Axle for a pair of small toy wheels, used under a landing leg and in a front roller. Each kit takes three, so 300,000 are needed a year.

From the middle of the pin, the same to both sides:
- Plastic bearing, 1.7 mm wide opening: out to 1.45 mm.
- Wheel: inner face at 1.7 mm, 8 mm in diameter and 3.3 mm wide. Its blind bore is 1.48 mm across and 2.2 mm deep, with a small lead-in.

What it must do:
- Turn freely in the bearing, while both wheels turn with it and stay on.
- Take 36 N across the two wheels, when a child pushes the leg home by them.
- Resist rust outdoors.
- Go in by hand, either way round.

Each wheel takes half of the 36 N at the middle of its tread, 3.35 mm out. Even if the bearing carried only at its middle, that would be 18 × 3.35 = 60 N·mm. On a 1.5 mm pin, with a section modulus of 0.33 mm³, that is about 180 MPa. Drawn low-carbon steel wire carries this.

The pin is 7.8 mm long, so its ends bottom in the blind bores and set the gap between the wheels. The middle stays smooth, with 0.2 mm of play in the bearing. From 1.7 mm outward both ends have straight knurls, which bite into the plastic and keep the wheels on without glue. Chamfered ends find the bores, and the pin is the same both ways.

A header cuts and points such pins from wire much faster than a lathe turns them. They are then knurled, tumbled and nickel plated against rust.

CAD program (build123d, mm):

```python
"""Twin pin, drawn plain: the straight knurls, from 1.7 mm either side of the middle out to the ends, are not drawn and are rolled on after heading."""

from build123d import *

HUB_GRIP = 2
TWIN_Y = 1.7
PIN_D = 1.5
TWIN_PIN_L = 2 * (TWIN_Y + HUB_GRIP + 0.2)  # its ends bottom in the wheels


def outline(points, r=0.0):
    """A closed face through (u, v) corners; a third number rounds that corner, r rounds all others."""
    face = Face(Wire.make_polygon([(p[0], p[1], 0) for p in points]))
    face = face if face.normal_at().Z > 0 else Face(Wire.make_polygon([(p[0], p[1], 0) for p in points[::-1]]))
    for u, v, *own in points:
        if radius := own[0] if own else r:
            face = face.fillet_2d(radius, [face.vertices().sort_by_distance((u, v, 0))[0]])
    return face


def shaft_profile(d, length):
    """(radius, height) corners of a wire shaft with chamfered ends, about its middle."""
    c = 0.12 * d
    half = [(d / 2, length / 2 - c), (d / 2 - c, length / 2), (0, length / 2)]
    return [(r, -z) for r, z in half[::-1]] + half


TWIN_PIN_PROFILE = shaft_profile(PIN_D, TWIN_PIN_L)
profile = TWIN_PIN_PROFILE

with BuildPart() as shaft:
    with BuildSketch(Plane.XZ):
        add(outline(profile))
    revolve(axis=Axis.Z)

result = shaft.part
```
